A 2,450 N instrument frame hangs inside a tube until a half-round shaft, the sear, turns and lets it go. This part is what hangs on the sear. It also locks a piston on the frame's rod.

The datum is the piston's top face. The rod's M16 × 2 thread stands 32 mm above it, in a tube of 40 mm bore. The sear is 16 mm titanium grade 5 and crosses the tube with its axis 19.5 mm from the centre line. Turned a quarter, it leaves free everything within 20.5 mm of the centre, over 34 mm of its length. It must turn without lifting the load. To set the sear, the frame is raised 3 mm past its hanging height.

Everything works in seawater. It is tightened from above. The yearly need is two.

The part is a nut with a neck and a head. The neck is 21 mm across, so it passes the sear, whose near side is 11.5 mm from the centre, with 1 mm to spare. It is 22 mm high: 16 for the sear, 3 for the overtravel and 3 clear of the piston.

The head is 39.8 mm across. Its rim just covers the sear's crest at 19.5 mm, so the sear turns under it without lifting the frame. Once turned, the sear clears the head by 0.6 mm. The head is 12 mm thick. The load stands 9 mm out from the neck, and over about 20 mm of root that bends it with 46 MPa.

It is turned from phosphor bronze, which slides on titanium without galling. The price of this geometry is a contact only 8 mm long, so the bronze will bed in, and that needs a test. Two 4 mm spanner holes are drilled in the top.

The part in FreeCAD (millimetres):

```python
"""Sear nut. Locks the piston on its rod; its head hangs on the sear."""

import FreeCAD as App
import Part
from FreeCAD import Vector

DAMPER_D = 48
DAMPER_WALL = 4
ROD_THREAD = 16
SEAR_D = 16
SEAR_Y = 19.5
SEAR_NECK = 22
SEAR_HEAD = 12


def drill(piece, at, along, d, depth):
    """A plain hole in the piece."""
    return piece.cut(Part.makeCylinder(d / 2, depth, Vector(*at), Vector(*along)))


def half_section(*points):
    """Half the section of a turned piece, as (radius, z), to revolve about Z."""
    corners = [Vector(x, 0, z) for x, z in points]
    return Part.Face(Part.makePolygon(corners + corners[:1]))


PISTON_R = DAMPER_D / 2 - DAMPER_WALL - 0.1


def spanner_holes(piece, z):
    for x in (-13.5, 13.5):
        piece = drill(piece, (x, 0, z), (0, 0, -1), 4, 6)
    return piece


neck, r, top = SEAR_Y - SEAR_D / 2 - 1, PISTON_R, SEAR_NECK + SEAR_HEAD
section = half_section((ROD_THREAD / 2, 0), (neck, 0), (neck, SEAR_NECK), (r, SEAR_NECK), (r, top - 1), (r - 1, top), (ROD_THREAD / 2, top))
nut = section.revolve(Vector(0, 0, 0), Vector(0, 0, 1), 360)
nut = spanner_holes(nut, top)

result = nut
Part.show(result)
```
